A glass battery sphere, 432 mm across and 46 kg, sits between two plates in a flooded hull. This is the plate. Distances run along the hull from the sphere's centre; angles start at starboard and go over the top.

- The sphere rests on a ring of 8 mm rubber cord, 308 mm inside. Glass must touch nothing hard.
- Free length for the plate: 150 to 170.5 mm.
- Four rails, 50.8 mm wide, at 45°, 135°, 225° and 315°, inner faces 219.6 mm from the axis. From each an 8 mm dowel stands 19.6 mm inward, at 160 mm.
- A guard on the sphere's side: three M6 screws at radius 230 mm, at 20°, 160° and 270°.
- Trim weights: two M8 screws at radius 200 mm, at 250° and 290°.
- Cables pass near the rim at 195° and 345°.
- The hull's skin lies round the plate, its inside 258.5 mm from the axis, with 4 mm strips behind the seams at 0° and 180°.
- Load 450 N from the sphere at a 2 g snatch.
- Sea water, 6,000 m. Four a year.

Weight in water decides the material. The plate holds 2.1 litres: in aluminium it would sink by 3.5 kg, while HDPE just floats. HDPE is also kind to glass and can't corrode. It is routed from 20 mm plate, then drilled and tapped.

The central hole is 308 mm across. At the plate's face the sphere is 311 mm wide, so a 324 mm rebate, 5 mm deep, makes room for it and holds the cord. The cord stands 3 mm proud and carries the glass.

At depth HDPE shrinks away from the metal rails, by an estimated 1.6 mm. So the dowels run in 8.2 mm holes, 23 mm deep, and the plate slides on them and stays centred. The rail notches have 0.5 mm of play and 8 mm reliefs in their corners, where a router can't cut square.

Rounded channels, 26 mm wide, pass the cables at the sides, with a third on top. M6 and M8 threads go right through the plate.

CAD program (CadQuery, mm):

```python
"""Fore cradle.

z = 0 is the face away from the sphere, whose centre lies on the axis at z = 170; y is up.
"""

import cadquery as cq

BOLT_R = 232  # the cables' radius: the channels' round floors are centred on it
TRUNK_ANGLES = (345, 195)
CHANNEL_W = 26
RAIL_W = 50.8
RAIL_PLAY = 0.5
RAIL_IN = 219.6
RAIL_ANGLES = (45, 135, 225, 315)
FRAME_R = 246
FRAME_T = 20
RELIEF_D = 8
FRAME_PIN_HOLE = (8.2, 23)
COLLAR_SCREW_R = 230
TRIM_WEIGHT_AT = (200, (250, 290))
CRADLE_HOLE_R = 154
PAD_R = 158
PAD_CORD = 8
PAD_REBATE = 5


def around(r, angles):
    """Places on a circle, z along the axis and x pointing outward."""
    return [cq.Location((0, 0, 0), (0, 0, 1), a) * cq.Location((r, 0, 0)) for a in angles]


def frame_plate(ways=TRUNK_ANGLES):
    """Starts a frame: the plate, the reliefs in its rail notches, and the holes for the rails' pins."""
    notch_w = RAIL_W + RAIL_PLAY
    reliefs = [
        p * cq.Location((0, side * notch_w / 2, 0))
        for p in around(RAIL_IN, RAIL_ANGLES)
        for side in (-1, 1)
    ]
    plate = (
        cq.Workplane("XY")
        .circle(FRAME_R)
        .extrude(FRAME_T)
        .pushPoints(around(RAIL_IN + 40, RAIL_ANGLES))
        .rect(80, notch_w)
        .cutBlind(FRAME_T)
        .pushPoints(around(BOLT_R + 20, ways))
        .slot2D(40 + CHANNEL_W, CHANNEL_W)
        .cutBlind(FRAME_T)
        .pushPoints(reliefs)
        .circle(RELIEF_D / 2)
        .cutBlind(FRAME_T)
    )

    pin_d, pin_depth = FRAME_PIN_HOLE
    pin = (
        cq.Workplane("YZ", origin=(RAIL_IN - pin_depth, 0, FRAME_T / 2))
        .circle(pin_d / 2)
        .extrude(pin_depth)
    )
    for angle in RAIL_ANGLES:
        plate = plate.cut(pin.rotate((0, 0, 0), (0, 0, 1), angle))
    return plate


COLLAR_SCREWS = around(COLLAR_SCREW_R, (20, 160, 270))
TRIM_SCREWS = around(*TRIM_WEIGHT_AT)


def cradle_plate():
    """z points at the sphere, which bears on a rubber cord in the rebate."""
    rebate = (
        cq.Workplane("XY", origin=(0, 0, FRAME_T - PAD_REBATE))
        .circle(PAD_R + PAD_CORD / 2)
        .extrude(PAD_REBATE)
    )
    holes = cq.Workplane("XY").circle(CRADLE_HOLE_R).extrude(FRAME_T)
    collar_holes = cq.Workplane("XY").pushPoints(COLLAR_SCREWS).circle(6 / 2).extrude(FRAME_T)
    trim_holes = cq.Workplane("XY").pushPoints(TRIM_SCREWS).circle(8 / 2).extrude(FRAME_T)
    return (
        frame_plate((*TRUNK_ANGLES, 90))
        .cut(holes)
        .cut(rebate)
        .cut(collar_holes)
        .cut(trim_holes)
    )


result = cradle_plate()
```
